Fixed half of a small piezo slide. Its flat underside is tacked down with epoxy at the four corners only, which are cut to take it off for service. Datum: underside, below the middle of the slide; travel along X.

- Platform: runs ±6.75 mm on two rows of 2 mm balls at Y ±5.8, Z 7, loaded with about 45 N a row. The balls come in gauges from -10 to +10 µm, in steps of 1 µm. Its opening is 12.1 mm wide with a roof at Z 10.3; its legs reach down to Z 3.7 and out to Y ±12.7.
- The platform's stop slot is 15.5 x 2.5 mm, centred at Y 3.7, with its roof at Z 11.5.
- Motor and board: underside at Z 2.8, between Y -21.5 and -13.6. M1.6 screws at X -8.8 and 7.4, Y -18.5. It pushes the platform sideways with 20 N.
- Cover: held from below by M1.6 screws with 2.4 x 0.7 mm heads, at (-10.8, -15.5) and (10.8, -19.1).
- End plates: two M1.6 screws each, Y ±2.8, Z 5.3.
- Dry air. 400 a year.

The balls run directly on this part, so the races must be hard and true to the motor's seat. One block of stainless 420 gives rail, sole and motor shelf without joints. It is milled and tapped, hardened, and its two 90° vees are then wire-cut and ground.

The rail is 11.1 mm wide, 0.5 mm clear of the platform each side. The vees are sized for a 1.997 mm ball, so a 2 mm ball is 3 µm over and the slide has preload. On the span of the vees that is only 2 x √2 x 3 = 8.5 µm, which grinding can easily miss on two parts. So each base and platform are measured as a pair, and get the gauge of ball that is 3 µm over their races; gauges of ±10 µm take up ±28 µm of span. A short ramp at one end lets the balls roll in.

The sole is 1 mm thick under the platform's legs. The shelf rises to 2.8 mm for the board, and cover-screw heads sink into 0.9 mm counterbores so that the underside stays flat. A 2 mm lug, 1.3 mm high, runs in the platform's slot: 15.5 less 2 gives 13.5 mm of travel. Four 2.4 mm holes pass through the sole.

CAD program (build123d, mm):

```python
"""Piezo base."""

from build123d import *

UP = (Align.CENTER, Align.CENTER, Align.MIN)
PIEZO_W = 25.4
SOLE_T = 1
SHELF_Y = (-21.5, -13.6)
SHELF_Z = 2.8
RAIL_W, RAIL_TOP, FOOT_W, FOOT_TOP = 11.1, 9.8, 13.4, 3
FOOT_SLOPE = (FOOT_W - RAIL_W) / 2
SHEET_R = 0.4
SPAN_W = 12.1
PATTERN = 20
SOLE_HOLE = 2.4
ROOT_R = 0.5
VEE_Y, VEE_Z = (RAIL_W + SPAN_W) / 4, 7
SMALL_D = 2
RACE_D, RAMP_DEPTH, RAMP_ANGLE = SMALL_D - 0.003, 0.1, 6
RAIL_SCREWS = [(-2.8, 5.3), (2.8, 5.3)]
SMALL_DEPTH = 4.2
STOP_Y = 3.7
STOP_D = 2
STOP_OUT = 1.3
MOTOR_Y = -21.1
MOTOR_SCREWS = [(-8.8, 2.6), (7.4, 2.6)]
MOTOR_HOLE = 1.8
COVER_SCREWS = [(-10.8, 5.6), (10.8, 2)]
HEAD_BORE = 2.6
HEAD_DEPTH = 0.9


def block(xs, ys, zs):
    """A box between two values on each axis."""
    low, high = zip(*map(sorted, (xs, ys, zs)))
    return Pos(low) * Solid.make_box(*(Vector(high) - Vector(low)))


def mirrored(half):
    """A closed outline from its right half."""
    return half + [(-u, *rest) for u, *rest in reversed(half)]


RAIL = mirrored([(FOOT_W / 2, SHEET_R), (FOOT_W / 2, FOOT_TOP), (RAIL_W / 2, FOOT_TOP + FOOT_SLOPE), (RAIL_W / 2, RAIL_TOP)])


def vees(length):
    """The two 90 degree ball races."""
    with BuildPart() as p:
        with Locations((0, -VEE_Y, VEE_Z), (0, VEE_Y, VEE_Z)):
            Box(length, RACE_D, RACE_D, rotation=(45, 0, 0))
        with BuildSketch(Plane.YZ.offset(length / 2)), Locations((-VEE_Y, VEE_Z), (VEE_Y, VEE_Z)):
            RegularPolygon(RACE_D / 2 + RAMP_DEPTH, 4, major_radius=False)
        extrude(amount=-SMALL_D, taper=RAMP_ANGLE)
    return p.part


def on_ends(length, places):
    """Planes that look out of both ends of a piece, at each (y, z)."""
    return [Plane((s * length / 2, y, z), x_dir=(0, s, 0), z_dir=(s, 0, 0)).location for s in (-1, 1) for y, z in places]


half = PIEZO_W / 2
with BuildPart() as p:
    add(block((-half, half), (SHELF_Y[0], half), (0, SOLE_T)))
    add(block((-half, half), SHELF_Y, (0, SHELF_Z)))
    with BuildSketch(Plane.YZ):
        Polygon(*RAIL, align=None)
    extrude(amount=half, both=True)
    fillet(p.edges().filter_by(Axis.X).group_by(Axis.Z)[1].sort_by(Axis.Y)[:-1], ROOT_R)
    add(vees(PIEZO_W), mode=Mode.SUBTRACT)
    with GridLocations(PATTERN, PATTERN, 2, 2):
        Hole(SOLE_HOLE / 2)
    with Locations(on_ends(PIEZO_W, RAIL_SCREWS)):
        Hole(1.6 / 2, SMALL_DEPTH)
    with Locations([(x, MOTOR_Y + y) for x, y in MOTOR_SCREWS]):
        Hole(1.6 / 2)
    with Locations([Plane((x, MOTOR_Y + y, 0), z_dir=(0, 0, -1)) for x, y in COVER_SCREWS]):
        CounterBoreHole(MOTOR_HOLE / 2, HEAD_BORE / 2, HEAD_DEPTH)
    with Locations((0, STOP_Y, RAIL_TOP)):
        Cylinder(STOP_D / 2, STOP_OUT, align=UP)
    fillet(p.edges(Select.LAST).filter_by(GeomType.CIRCLE).sort_by(Axis.Z)[0], ROOT_R)

result = p.part
```
